On a travelling gantry, cable chains and their tray need small seats that stick out from upright aluminium plates. Take the plate's face and the seat's top surface as datums. The plate has two holes for M4 screws, 16 mm apart and 19 mm below the top surface. The chain's end, 30 mm wide, lies on top and is held by two M3 screws on the centreline, 28 and 42 mm out from the plate, put in from above.

A fixed hoop passes 61 mm out from the plate. A snagged cable may press down with 50 N at the outer screw. The gantry moves at 127 mm/s, outdoors. Thirty are wanted a year.

The seat is a bent angle: a 50 mm ledge on top and a 28 mm leg hanging down the plate. At 50 mm long, it leaves 8 mm beyond the outer screw and still passes the hoop with 11 mm to spare.

A snag gives 50 N x 42 mm = 2.1 N m. The weakest line is across the two 4.5 mm holes in the leg, where 21 mm of the 30 mm width remain. At 3 mm thick that is 32 mm³, or 67 MPa; 5052-H32 yields at about 190.

The same 3 mm lets the M3 holes be tapped directly, six turns deep, so no nuts are needed below. The width matches the chain's.

The strip is laser-cut, bent once round a 3 mm inside radius, then tapped. It is symmetrical about its centreline, so one piece fits either end of the gantry.

The model, in build123d:

```python
"""Chain ledge."""

from build123d import *

X = Vector(1, 0, 0)
Z = Vector(0, 0, 1)
CUT = Mode.SUBTRACT
SIDES = (-1, 1)
CLEAR = {2: 2.4, 2.5: 2.8, 3: 3.4, 4: 4.5, 5: 5.5, 6: 6.6, 8: 9, 10: 11}  # clearance holes
BRACKET_T = 3
CHAIN_W = 30
LEDGE, LEDGE_HOLES, LEDGE_LEG, LEDGE_BOLT = 50, (28, 42), 28, (8, 19)


def on(point, way=Z, across=None):
    """The place at a point whose z points along way."""
    return Location(Plane(origin=Vector(point), z_dir=Vector(way), x_dir=across))


def bosses(d, points, way, length, mode=Mode.ADD):
    with Locations(*[on(p, way) for p in points]):
        Cylinder(d / 2, length, align=(Align.CENTER, Align.CENTER, Align.MIN), mode=mode)


def holes(d, points, way, depth):
    bosses(d, points, way, depth, CUT)


def outline(points, plane=Plane.XY, radius=0):
    with BuildSketch(plane) as s:
        with BuildLine():
            Polyline(*points, close=True)
        make_face()
        if radius:
            fillet(s.vertices(), radius)
    return s.sketch


def make_angle_bracket(width, foot, leg, foot_holes, leg_holes, corner=None):
    """Bent strip, drawn upside down: the seat's top surface lies on z = 0 along +x, the leg stands on x = 0, the plate's face, and +z points down in use. Holes are (diameter, along, across)."""
    t = BRACKET_T
    with BuildPart() as p:
        with BuildSketch(Plane.XZ) as s:
            Polygon((0, 0), (foot, 0), (foot, t), (t, t), (t, leg), (0, leg), align=None)
            fillet(s.vertices().sort_by_distance((t, t, 0))[0], t)
            fillet(s.vertices().sort_by_distance((0, 0, 0))[0], 2 * t)
        extrude(amount=width / 2, both=True)
        for d, along, across in foot_holes:
            holes(d, [(along, across, 0)], Z, t)
        for d, along, across in leg_holes:
            holes(d, [(0, across, along)], X, t)
        for s in SIDES if corner else ():
            extrude(outline([(s * width / 2, leg), (s * (width / 2 - corner[0]), leg), (s * width / 2, leg - corner[1])], Plane.YZ), t, dir=X, mode=CUT)
    return p.part


CHAIN_LEDGE = (CHAIN_W, LEDGE, LEDGE_LEG, [(3, x, 0) for x in LEDGE_HOLES], [(CLEAR[4], LEDGE_BOLT[1], s * LEDGE_BOLT[0]) for s in SIDES])

result = make_angle_bracket(*CHAIN_LEDGE)
```
